One wheel drives a small toy over hard floors, turned by an upright acetal pinion: 8 teeth, module 0.6, profile shift +0.3, reaching from 2.5 to 8.2 mm above the axle's centre. Measured along the axle from the pinion's axis, the wheel carries a rubber tyre (bore 12.6, outside 16) from 5.2 to 7.8 and must stop against the axle's shoulder at 8.6, while the pinion shaft's head fills the space out to 1.6. The axle is 2 mm steel, with a knurl of 2.08 to be pressed in against a support on the wheel's inner end. The ratio is 2.5 to 1, a held wheel puts 58 N mm on the teeth, and 100,000 wheels are needed a year.

The ratio sets 20 teeth, which stand on the wheel's inner face. PA6 runs well against the acetal pinion and is tough enough for a stall.

- Tooth force at stall is 58 / 6 = 9.7 N. A tooth is about 1.1 long, 1.7 thick at its foot and 1.2 high: 9.7 × 1.2 / (1.1 × 1.7² / 6) = 22 MPa.
- The 4.4 mm hub runs from 1.8 to 8.6. Its outer end meets the axle's shoulder, which sets the mesh. Its inner end stands past the teeth, so an anvil can back it during pressing.
- The bore is 1.98, for the knurl.
- The tyre sits in a groove 13 across and 2.6 wide, between a 0.5 lip and the toothed disc. Ten ribs, 0.2 high, keep it from creeping. Two mould slides form the groove.
- A recess in the outer face leaves a 1.9 web and a 1.3 rim instead of one thick lump.

The model, in build123d:

```python
"""Crown wheel. z runs inward from the wheel's outer face."""

import math
from build123d import *

SIDES = (1, -1)
WHEEL_W = 3.2
WHEEL_X = 6.8
TYRE_SEAT_D = 13
TYRE_W = 2.6
SEAT_RIBS, SEAT_RIB, SEAT_LIP = (-40, -20, 0, 20, 40), (0.8, 0.2), 0.5  # ribs under the tyre: angles on each side; radius, height. The lip beside it
PRESS_D = 1.98  # for pins, and for fine knurls, whose ridges (2.08) carry the torque while the hub stretches by 1 %
WHEEL_HUB_D, WHEEL_HUB_X = 4.4, (1.8, 8.6)  # it stands out past the crown's teeth, so that a forked anvil backs it while the axle is pressed in
POD_MODULE = 0.6
BACKLASH = 0.1
POD_PINION = (8, 0.3)
WHEEL_TEETH = 20
WHEEL_DISC_D = 14.4


def polar(radius, degrees):
    return radius * math.cos(math.radians(degrees)), radius * math.sin(math.radians(degrees))


def involute(angle):
    return math.tan(angle) - angle


def half_tooth(module, gear, radius):
    """Half the angle that a 20 degree involute tooth takes up at that radius."""
    teeth, shift = gear
    pressure = math.radians(20)
    base = module * teeth / 2 * math.cos(pressure)
    thick = module * (math.pi / 2 + 2 * shift * math.tan(pressure)) - BACKLASH / 2
    return thick / (module * teeth) + involute(pressure) - involute(math.acos(min(base / radius, 1)))


def crown_depth(module, pinion):
    return module * (1.15 + pinion[1])


def crown_teeth(module, teeth, pinion, z):
    """Face gear teeth that stand up about the pitch plane z, one on +x; at each radius they are the rack that suits the pinion."""
    pitch, sections = module * pinion[0] / 2, []
    top, bottom = 0.85 * module * (1 - pinion[1]), -crown_depth(module, pinion) - 0.05
    for share in (0.97, 1.05, 1.15):
        rolling = pitch * share
        slope = math.tan(math.acos(math.cos(math.radians(20)) / share))
        half = lambda height: rolling * (math.pi / pinion[0] - half_tooth(module, pinion, rolling)) + (pitch - height - rolling) * slope - BACKLASH / 2
        radius = module * teeth / 2 * share
        corners = [(half(bottom), bottom), (half(top), top), (-half(top), top), (-half(bottom), bottom)]
        sections.append(Wire.make_polygon([(radius, y, z + height) for y, height in corners]))
    tooth = Solid.make_loft(sections, ruled=True)
    return [Rot(Z=360 * k / teeth) * tooth for k in range(teeth)]


def bore(d, z0, z1):
    """A hole along z for a steel pin, with a lead-in at both ends."""
    with BuildPart() as hole:
        with BuildSketch(Plane.XZ):
            Polygon((0, z0), (d / 2 + 0.15, z0), (d / 2, z0 + 0.3), (d / 2, z1 - 0.3), (d / 2 + 0.15, z1), (0, z1), align=None)
        revolve()
    return hole.part


plane = WHEEL_X + WHEEL_W / 2 - POD_MODULE * POD_PINION[0] / 2
face = plane - crown_depth(POD_MODULE, POD_PINION)
seat, lip, hub = TYRE_SEAT_D / 2, WHEEL_W - TYRE_W, WHEEL_HUB_D / 2
hub_in, hub_out = (WHEEL_X + WHEEL_W / 2 - x for x in WHEEL_HUB_X)
with BuildPart() as wheel:
    with BuildSketch(Plane.XZ):
        Polygon((0, hub_out), (hub, hub_out), (hub + 0.05, WHEEL_W), (seat - 1.35, WHEEL_W), (seat - 1.3, 0), (seat + SEAT_LIP - 0.2, 0), (seat + SEAT_LIP, 0.2), (seat + SEAT_LIP, lip),
                (seat, lip), (seat, WHEEL_W), (WHEEL_DISC_D / 2, WHEEL_W), (WHEEL_DISC_D / 2, face), (hub, face), (hub - 0.1, hub_in), (0, hub_in), align=None)
    revolve()
    with BuildSketch(Plane.XY.offset(lip)):
        with Locations(*[polar(side * (seat + SEAT_RIB[1] - SEAT_RIB[0]), angle) for angle in SEAT_RIBS for side in SIDES]):
            Circle(SEAT_RIB[0])
    extrude(amount=TYRE_W)
    add(crown_teeth(POD_MODULE, WHEEL_TEETH, POD_PINION, plane))
    add(bore(PRESS_D, hub_out, hub_in), mode=Mode.SUBTRACT)

result = wheel.part
```
